Job: close the trunk port at the rear of a fibre cassette until it is used. It is pulled by hand, often by feel, behind a panel.

Sizes from the port's mouth, on its axis:

- The mouth is 12.7 x 7.9 mm, and its height narrows to 7.8 mm at 4 mm deep. Over the middle 4.2 mm of that height, the outermost 0.6 mm is cut back to 13.5 mm wide.
- Two sprung hooks, 2.6 mm wide, stand in it with their inner faces 8.7 mm apart. Their catches face inwards 1.7 mm below the mouth and slope at 45 degrees. Behind them the bore is 9.7 mm wide.
- A second port lies 16.4 mm away across the short side.
- There is 26 mm of free depth behind the mouth, outside the port. Inside, the height steps in from 7.8 to 7 mm at 4 mm deep, and the pins of the cassette's own plug end 7.3 mm below the mouth.

The cap must hold in transport and must not strain the hooks. Supply 8,000 a year.

A soft cap can grip the port without straining its hooks, so I mould it in TPE. The tongue goes 3.8 mm in. It is 7.96 mm high and is squeezed lightly by the mouth. At 8.5 mm wide it passes between the hooks with 0.1 mm a side. Two pips stand 0.35 mm beyond the hooks' faces and click in behind the sloping catches, which let them out again.

The tongue is hollow, with walls of about 1.4 mm, so that it gives and cools evenly.

The cover plate is 12.2 x 8.2 mm. It overlaps the mouth's long edges but leaves up to 0.65 mm open at each end. That keeps out fingers and most dirt, not fine dust.

A flat knob, 6 x 4.2 mm on a thinner stem, can be found by feel and stands 8.3 mm out. The mould parts along the axis to free it, and a slide cores the hollow.

The model, in CadQuery:

```python
"""MPO dust cap. z = 0 at the mouth of the MPO port. The tongue is squeezed in the mouth, and two pips click in behind the hooks."""

import cadquery as cq

MPO_L = 10
MPO_MOUTH = (12.6, 7.8)
MPO_CATCH = 8.3
ARM_W = 2.6
HOOK_GAP = 8.7
CAP_PLATE, CAP_KNOB, CAP_OUT = (12.2, 8.2, 1.6), (6, 4.2, 1.3), 8.3
CAP_DEPTH, CAP_HOLLOW = 3.8, (5.6, 5.2)


cap = (
    cq.Workplane("XY")
    .rect(*CAP_PLATE[:2])
    .extrude(CAP_PLATE[2])
    .edges("|Z")
    .fillet(0.6)
    .union(cq.Workplane("XY").circle(2.8 / 2).extrude(CAP_OUT))
    .edges(cq.selectors.NearestToPointSelector((0, 0, CAP_PLATE[2])))
    .fillet(2.4)
)

knob = cq.Workplane("XY", origin=(0, 0, CAP_OUT)).slot2D(*CAP_KNOB[:2]).extrude(-CAP_KNOB[2])

tongue = (
    cq.Workplane("XY")
    .rect(HOOK_GAP - 0.2, MPO_MOUTH[1] + 0.16)
    .extrude(-CAP_DEPTH)
    .edges("|Z")
    .fillet(0.6)
    .faces("<Z")
    .edges()
    .chamfer(0.4)
)

pips = (
    cq.Workplane("XZ")
    .polyline([
        (HOOK_GAP / 2 - 0.2, MPO_CATCH - MPO_L + 0.2),
        (HOOK_GAP / 2 + 0.35, MPO_CATCH - MPO_L - 0.5),
        (HOOK_GAP / 2 - 0.2, 0.4 - CAP_DEPTH),
    ])
    .close()
    .extrude(ARM_W / 2, both=True)
    .mirror("YZ", union=True)
)

hollow = (
    cq.Workplane("XY", origin=(0, 0, -CAP_DEPTH))
    .placeSketch(cq.Sketch().rect(*CAP_HOLLOW).vertices().fillet(0.5))
    .extrude(CAP_DEPTH, taper=1)
)

result = cap.union(knob).union(tongue).union(pips).cut(hollow)
```
